A junction box rides beside the turning pipe of a fire monitor. It needs a support that also holds the cable running down to the fixed base.

Datum: the box's centre, on its underside. The box is 110 × 72 mm, about 1.2 kg with its fittings, and has M5 screws at (0, ±23), put in from inside. Two posts, 15 mm across, carry the support from below at (45.5, 0) and (67, 52), with an M6 screw down through each. The box covers the first post. The pan axis is at (119, 0), with a round neck of 62 mm radius that turns along.

The cable must be held 180 mm from the pan axis, at (87.7, 177.3), by an M20 gland that points down. Allow a 50 N pull there. Outdoors, wet; 300 a year.

Box, posts and gland all lie on one level, so a flat plate joins them with no bends. It is laser cut from 5 mm 304, which needs no paint, and its holes are then finished in a jig.

Since the box covers one post, both M6 screws are countersunk and the box sits flat. The sinks are 3.5 mm deep, which leaves 1.5 mm of straight hole. The box's M5 screws and the gland thread straight into the plate, so nothing loose is needed underneath.

The plate carries only the middle and inner end of the box. Its edge follows the neck and clears it by 0.8 mm at the nearest place, which is enough as both turn together.

From there an arm reaches out to the gland and ends 32 mm wide. At the outer post the sink leaves 13 mm of width, and a 50 N pull 127 mm away gives 50 × 127 / (13 × 5² / 6) = 117 MPa, below 304's yield.

CAD program (CadQuery, mm):

```python
"""Box shelf. z = 0 is the plate's underside; the brief's datum, the box's underside, lies at z = 5."""

import math
import cadquery as cq

CLEAR = {3: 3.4, 4: 4.5, 5: 5.5, 6: 6.6}
ANCHOR_R = 180
ANCHOR_ANGLE = 145
ANCHOR_ARM_W = 32
CAP_PCD = 147
BOX_R, BOX_ANGLE = 119, 45  # its middle from the pan axis, and its turn
BOX_FEET = 46
ENTRY_D = 20
SHELF_T = 5
POST_ANGLES = (180, 225)


def polar(radius, angle):
    return radius * math.cos(math.radians(angle)), radius * math.sin(math.radians(angle))


FOOT_HOLES = [(0, -BOX_FEET / 2), (0, BOX_FEET / 2)]
POST_HOLES = [(BOX_R + x, y) for x, y in (polar(CAP_PCD / 2, angle - BOX_ANGLE) for angle in POST_ANGLES)]
ANCHOR_X, ANCHOR_Y = BOX_R + polar(ANCHOR_R, ANCHOR_ANGLE - BOX_ANGLE)[0], polar(ANCHOR_R, ANCHOR_ANGLE - BOX_ANGLE)[1]
SHELF = [(-24, -32), (55, -32), (55, 24), (78, 48), *[(ANCHOR_X + side * ANCHOR_ARM_W / 2, ANCHOR_Y + ANCHOR_ARM_W / 2) for side in (1, -1)], (52, 54),
         (30, 32), (-24, 32)]
SINK_D = 13.6

shelf = (
    cq.Workplane("XY")
    .polyline(SHELF).close()
    .extrude(SHELF_T)
    .edges("|Z and (not (<X or <Y))").fillet(12)
    .edges("|Z and (<X or <Y)").fillet(8)
)
shelf = (
    shelf.faces(">Z").workplane(origin=(0, 0, SHELF_T))
    .pushPoints(POST_HOLES).cskHole(CLEAR[6], SINK_D, 90)
    .pushPoints(FOOT_HOLES).hole(5)
    .pushPoints([(ANCHOR_X, ANCHOR_Y)]).hole(ENTRY_D)
)

result = shelf
```
